- Pivot for a small lever that stops a closed breaker from being fired again.
- Datum: the outer face of the steel mechanism plate. The plate is 9.53 mm thick and has a 14 mm hole for the stud.
- Lever: 4.76 thick with a 12 mm bore. Its near face must run 17 mm off the plate, in the plane of the crank that pushes it.
- The lever must turn freely and come off for service.
- Load: up to 200 N across the stud, when the closing coil fires against the blocked latch.
- Room: the crank's arm comes within 14 mm of the stud's axis.
- Sheltered cabinet with some condensation. 600 a year.

Everything here is round, so the stud is turned from C45 bar, from both ends, and zinc-plated.

The seat is 14.05 mm in diameter, 0.05 over the hole, and as long as the plate is thick. It needs no thread or nut behind. A collar 18.5 mm across and 17 high sets the lever's plane and gives the press fit a shoulder to stop on. It leaves almost 5 mm to the crank's arm.

Beyond the collar a journal of 11.95 mm carries the lever with 0.05 of play. A groove for a standard 9 mm clip lies so that the lever keeps 0.2 mm of end play and comes off once the clip is pulled.

The coil's 200 N acts 19.4 mm from the plate. On the 14 mm seat that bends with 14 MPa.

The model, in build123d:

```python
"""Interlock stud."""

import math
from build123d import *

PLATE_5 = 4.76
PLATE_10 = 9.53
RUN = 0.05
TURNED_TIGHT = 0.05
PIN_D = 12
PIN_TAIL = 3.5
CLIP_GROOVE = 9
CLIP_T = 1.1
INTERLOCK_SEAT = 14
INTERLOCK_COLLAR_D = 18.5
INTERLOCK_COLLAR = 17
INTERLOCK_GRIP = INTERLOCK_COLLAR + PLATE_5 + 0.2


def outline(*corners):
    """A polygon through corners (x, y), or (x, y, radius) where they are rounded."""
    points = [tuple(c)[:2] for c in corners]
    clockwise = sum(a[0] * b[1] - a[1] * b[0] for a, b in zip(points, points[1:] + points[:1])) < 0
    rounded = [c for c in corners if isinstance(c, tuple) and len(c) == 3]
    with BuildSketch() as sketch:
        Polygon(*(points[::-1] if clockwise else points), align=None)
        for radius in sorted({c[2] for c in rounded}):
            fillet([v for v in sketch.vertices() if any(c[2] == radius and math.dist((v.X, v.Y), c[:2]) < 1e-4 for c in rounded)], radius)
    return sketch.sketch


def section(*corners):
    """Half a round piece: corners (radius, z), to be revolved about z."""
    return Plane.XZ * outline(*corners)


def clip_end(grip):
    """The end of a 12 pin, with its groove for a DIN 6799 clip."""
    r, root, past = (PIN_D - RUN) / 2, CLIP_GROOVE / 2, grip + CLIP_T + 0.05
    return [(r, grip), (root, grip), (root, past), (r, past), (r, grip + PIN_TAIL - 0.8), (r - 0.5, grip + PIN_TAIL), (0, grip + PIN_TAIL)]


seat = INTERLOCK_SEAT + TURNED_TIGHT
collar_d = INTERLOCK_COLLAR_D
collar = INTERLOCK_COLLAR
grip = INTERLOCK_GRIP

s = seat / 2
with BuildPart() as stud:
    revolve(section(
        (0, -PLATE_10), (s - 0.3, -PLATE_10), (s, 1 - PLATE_10), (s, 0), (collar_d / 2, 0),
        (collar_d / 2, collar), ((PIN_D - RUN) / 2, collar), *clip_end(grip),
    ), Axis.Z)

result = stud.part
```
